Under a rescue buoy's hatch hangs a sealed electronics hood, open at the bottom. This part is its floor, and carries it from the rim of the hatch opening.

- Threads: four M4 in a rectangle of 198 x 36 mm, the long side across the buoy. They face up, toward whoever works through the opening of 224 x 154 mm.
- Below the threads' face the bay is 93 mm deep and 182 wide.
- The hood's centre lies 10 mm ahead of the threads' centre.
- Hood: flange 153 x 130 mm, corners R25, with an O-ring of 2.5 mm cord that needs a flat, unbroken face inside the fastenings.
- Eight M3 fastenings at (±50, ±59.5), (0, ±59.5) and (±71, 0) from its centre, worked from above.
- With its plugs the hood stands 73 mm high.
- Load: 0.5 kg, thrown and dropped, 50 g in any direction. Damp salt air.
- 500 a year.

One bent sheet can be both floor and hanger, with no joint inside the seal. I use 2 mm aluminium 5052, which bends at a 2 mm inner radius without cracking, laser-cut and then anodised.

The floor lies 85 mm below the threads' face. That leaves the plugs 12 mm, and 6 mm of air under the sheet. Two legs, 56 mm wide, rise at 80 mm from the middle, clear of the hood's flange, and turn outward into feet.

A sideways knock of 50 g on 0.5 kg is 245 N. Each leg takes half, bent between floor and foot: 122 x 85 / 2 = 5,200 N mm on 37 mm³, or 140 MPa, against about 190 at yield.

Eight holes of 3 mm take press-in studs, all outside the O-ring. The feet have 5.5 mm holes for M4, because four bends lie between them and their errors add up.

The model, in CadQuery:

```python
"""Box cradle. The floor of the electronics hood, z = 0 on top, with two legs whose feet are screwed down on the threads' face, at z = 85. y runs astern from the hood's centre. A knock of 50 g across the legs gives 140 MPa of the sheet's 190."""

import cadquery as cq

WALL = 3
LAND_T = 3
FACED_WALL = WALL + LAND_T
HATCH_Z, SEAT_Y = 895, 89
CLEAR = {3: 3.4, 4: 4.5, 5: 5.5}
BOX_Z, BOX_Y = 905, -2  # the middle of the cradle's floor
CRADLE_T, CRADLE_R, CRADLE_LEG_X, CRADLE_LEG_W, CRADLE_FOOT_X, CRADLE_PITCH = 2, 2, 80, 56, 106, (198, 36)
CRADLE_H, CRADLE_SHIFT = SEAT_Y - FACED_WALL - BOX_Y, BOX_Z - HATCH_Z
BOX_SIZE = (130, 107, 12)
BOX_FLANGE = (153, 130, 25)
BOX_STUD_X = 50
BOX_STUD_LAND = 6


def corners_of(length, width, y0=0):
    return [(x * length / 2, y0 + y * width / 2) for x in (-1, 1) for y in (-1, 1)]


def grown(shape, more):
    """A rounded rectangle of (length, width, radius), made larger all round."""
    return shape[0] + 2 * more, shape[1] + 2 * more, shape[2] + more


STUD_LINE = grown(BOX_SIZE, BOX_STUD_LAND)
BOX_STUDS = [(x * BOX_STUD_X, y * STUD_LINE[1] / 2) for x in (-1, 0, 1) for y in (-1, 1)] + [(x * STUD_LINE[0] / 2, 0) for x in (-1, 1)]
CRADLE_SCREWS = corners_of(*CRADLE_PITCH, y0=CRADLE_SHIFT)

t, r, x, top = CRADLE_T, CRADLE_R, CRADLE_LEG_X, CRADLE_H
leg = (
    cq.Workplane("XZ", origin=(0, CRADLE_SHIFT, 0))
    .polyline([(0, -t), (x + t, -t), (x + t, top), (CRADLE_FOOT_X, top), (CRADLE_FOOT_X, top + t), (x, top + t), (x, 0), (0, 0)])
    .close()
    .extrude(CRADLE_LEG_W / 2, both=True)
)
for bend_x, bend_z, bend_r in [(x + t, -t, r + t), (x + t, top, r), (x, top + t, r + t), (x, 0, r)]:
    leg = leg.edges(cq.selectors.NearestToPointSelector((bend_x, CRADLE_SHIFT, bend_z))).fillet(bend_r)
leg = leg.edges("|Z").edges(">X").fillet(r)

length, width, corner_r = BOX_FLANGE
floor = cq.Workplane("XY").rect(length, width).extrude(-t).edges("|Z").fillet(corner_r)

cradle = (
    floor.union(leg)
    .union(leg.mirror("YZ"))
    .copyWorkplane(cq.Workplane("XY", origin=(0, 0, top + t)))
    .pushPoints(BOX_STUDS)
    .hole(3)
    .copyWorkplane(cq.Workplane("XY", origin=(0, 0, top + t)))
    .pushPoints(CRADLE_SCREWS)
    .hole(CLEAR[5])  # wide for M4, since four bends lie between the feet
)

result = cradle
```
